The machine's upper frame straddles two upright chassis rails and is bolted through them. Both are weldments, so the frame is made wide, and a gap of nominally 0.9 mm is left between each rail's outer face and the frame's side plate. Fill that gap, so that the bolts clamp solid metal.

Take the rear bolt as datum. Four M16 bolts lie in a horizontal line at 0, 110, 540 and 620 mm. Rail and side plate overlap from 49 mm behind the datum to 650 ahead of it, and from 32 below the bolt line to 33 above. A roof plate runs along the lower edge of the overlap. Each bolt clamps with up to about 80 kN. The real gap varies from one machine to the next. The joint is outdoors and is seldom opened. We need 300 a year.

The part only has to fill a gap and carry clamping pressure, so flat DC01 sheet is enough. It is laser-cut, which needs no tool at 300 a year, and zinc-plated against rain. The 0.91 mm gauge suits the nominal gap. The same outline can be cut from other gauges and picked to suit each pair of weldments.

I make it 676 × 58 mm, nearly the whole overlap, so that the plates bear along their length and not just at the bolts. It stops 3 mm above the roof plate and 4 mm below the overlap's top, so it doesn't ride up on the roof or stand out. The holes are 17.5 mm, which leaves 0.75 mm round each M16 bolt. The corners have a 5 mm radius.

The part in build123d (millimetres):

```python
"""Rail shim."""

from functools import cache
from math import atan2, cos, degrees, hypot, radians, sin, tan
from build123d import *

T1 = 0.91
TUB_FRONT = 1100
TUB_TOP = 455
SPINE_BOLTS = [(y, 487) for y in (450, 560, 990, 1070)]


def polar(r, angle, about=(0, 0)):
    return (about[0] + r * cos(radians(angle)), about[1] + r * sin(radians(angle)))


def heading(a, b):
    return degrees(atan2(b[1] - a[1], b[0] - a[0]))


def span(a, b):
    return hypot(b[0] - a[0], b[1] - a[1])


def closed(bends):
    """The face inside corners given as (way in, middle, way out), joined by straight lines."""
    edges = []
    for (a, middle, b), (following, _, _) in zip(bends, bends[1:] + bends[:1]):
        if span(a, b) > 1e-6:
            edges.append(Edge.make_three_point_arc(a, middle, b))
        if span(b, following) > 1e-6:
            edges.append(Edge.make_line(b, following))
    face = Face(Wire(edges))
    return face if face.normal_at().Z > 0 else -face


def outline(*corners):
    """A face through corners (x, y) or (x, y, fillet radius)."""
    bends = []
    for k, corner in enumerate(corners):
        at, r = corner[:2], corner[2] if len(corner) > 2 else 0
        back, on = heading(at, corners[k - 1]), heading(at, corners[(k + 1) % len(corners)])
        half = ((on - back + 180) % 360 - 180) / 2
        leg, gap = r / tan(radians(abs(half))), r / sin(radians(abs(half))) - r
        bends.append((polar(leg, back, at), polar(gap, back + half, at), polar(leg, on, at)))
    return closed(bends)


def rect(x0, x1, y0, y1, r=0):
    return outline((x0, y0, r), (x1, y0, r), (x1, y1, r), (x0, y1, r))


def holes(d, *spots, on=Plane.XY, depth=None):
    with Locations(*[on.location * Pos(*spot) for spot in spots]):
        Hole(d / 2, depth)


@cache
def make_rail_shim():
    """Shims are picked to suit the two weldments. x runs forward and y up, with the rear bolt at (450, 487)."""
    with BuildPart() as part:
        extrude(rect(420, TUB_FRONT - 4, TUB_TOP + 3, 516, 5), T1)
        holes(17.5, *SPINE_BOLTS)
    return part.part


result = make_rail_shim()
```
